Each side of a hand-built walking toy needs a rod that carries the crank's motion to the top of the front leg.

Interfaces, in mm, with heights outward from the crank pin's shoulder:
- Crank end: turns on a plain 5.6 journal. Its springy head, 5.6 across, must pass through first. The next leg's inner face is at height 3.4.
- Leg end: 39.5 away, axis parallel. A loose 4.8 pin joins rod and leg. Its inner end is at height 0.1, with a springy 5.4 head 1.0 long. A 5.8 collar at heights 3.0 to 3.7 must bear on the rod while the leg is pressed on.
- The crank wheel's rim stands 1.2 below the shoulder.

The rod pushes and pulls with 0.9 N at most, at up to 47 turns a minute, dry. Pupils assemble it without tools. The maker needs 60,000 a year.

Stress hardly matters here: 0.9 N over a bar section of about 7.5 mm² is 0.12 MPa. The eyes and the mould decide the shape, so it is an ABS moulding with everything formed along the pins' axes.

The 3.4 mm space takes a 3.2 mm thick eye with 0.2 mm of play. The crank eye is a plain 5.8 mm bore with a lead-in at both ends, wide enough to slip over the 5.6 mm head.

The other eye has a 5 mm bore. On its inner face a 6 mm recess, 1.1 mm deep, takes the pin's head. On the leg's side a 0.4 mm recess seats the collar, which stops the pin from being pushed through when the leg goes on.

The bar between is 3.6 × 2.6 mm and blends into both eyes. A 0.5 mm groove along each face leaves 1.6 mm in the middle, which evens out the cooling.

The model, in build123d:

```python
"""Diagonal link. Its origin is on the crank pin's axis, in the face on the leg's side, at height 3.3; z runs inward, towards the shoulder."""

import functools
from build123d import *

LINK_L = 39.5
THICK = 3.2  # of the eyes
GAP = 0.1  # between neighbours on a pin
BORE_D = 5
JOURNAL_BORE = 5.8
HEAD_H = 1
SEAT_D, SEAT_DEEP = 6, HEAD_H + GAP
EYE_D = 8.2
EDGE_R = 0.5
LEAD_IN = 0.3
PIN_COLLAR_SEAT = 0.4
BAR_W, BAR_T, BAR_BLEND = 3.6, 2.6, 3
GROOVE_W, GROOVE_DEEP = 1.6, 0.5
PAD_D = 1.7
BASE = (Align.CENTER, Align.CENTER, Align.MIN)


def turned(points, round_at=None, radius=0):
    """A body of revolution about z through (r, z) points; the corner at round_at is rounded."""
    with BuildPart() as body:
        with BuildSketch(Plane.XZ) as section:
            Polygon(*points, align=None)
            if round_at:
                fillet(section.vertices().sort_by_distance(round_at)[0], radius)
        revolve(axis=Axis.Z)
    return body.part


@functools.cache
def snap_eye(start=0):
    """A bore with a lead-in at start and a seat for the pin's head above."""
    r, seat = BORE_D / 2, THICK - SEAT_DEEP
    return turned([(0, start), (r + LEAD_IN, start), (r, start + LEAD_IN), (r, seat), (SEAT_D / 2, seat), (SEAT_D / 2, THICK), (0, THICK)])


@functools.cache
def plain_eye():
    r = JOURNAL_BORE / 2
    return turned([(0, 0), (r + LEAD_IN, 0), (r, LEAD_IN), (r, THICK - LEAD_IN), (r + LEAD_IN, THICK), (0, THICK)])


def link_bar():
    """It blends into both eyes."""
    with BuildPart() as bar:
        with BuildSketch(Plane.XY.offset((THICK - BAR_T) / 2)) as outline:
            Rectangle(LINK_L, BAR_W, align=(Align.MIN, Align.CENTER))
            with Locations((0, 0), (LINK_L, 0)):
                Circle(EYE_D / 2 - GAP)
            fillet([v for v in outline.vertices() if abs(v.Y) > GAP], BAR_BLEND)
        extrude(amount=BAR_T)
        fillet(bar.edges().filter_by(Axis.Z, reverse=True), EDGE_R)
    return bar.part


@functools.cache
def link_blank():
    """The link before the eye at its origin is bored."""
    eyes = ((0, 0), (LINK_L, 0))
    with BuildPart() as link:
        with Locations(*eyes):
            Cylinder(EYE_D / 2, THICK, align=BASE)
        fillet(link.edges().filter_by(GeomType.CIRCLE), EDGE_R)
        add(link_bar())
        with BuildSketch(Plane.XY, Plane.XY.offset(THICK)):
            with Locations((LINK_L / 2, 0)):
                Rectangle(LINK_L, GROOVE_W)
            with Locations(*eyes):
                Circle(EYE_D / 2 + 0.2, mode=Mode.SUBTRACT)
        extrude(amount=GROOVE_DEEP + (THICK - BAR_T) / 2, both=True, mode=Mode.SUBTRACT)
        with Locations((LINK_L - EYE_D / 2, 0, THICK / 2)):  # ejector pad
            Cylinder(PAD_D / 2, THICK / 2, align=BASE)
        with Locations(eyes[1]):  # this eye takes the loose pin and its collar
            add(snap_eye(PIN_COLLAR_SEAT), mode=Mode.SUBTRACT)
            Cylinder(SEAT_D / 2, PIN_COLLAR_SEAT, align=BASE, mode=Mode.SUBTRACT)
    return link.part


with BuildPart() as link:
    add(link_blank())
    add(plain_eye(), mode=Mode.SUBTRACT)

result = link.part
```
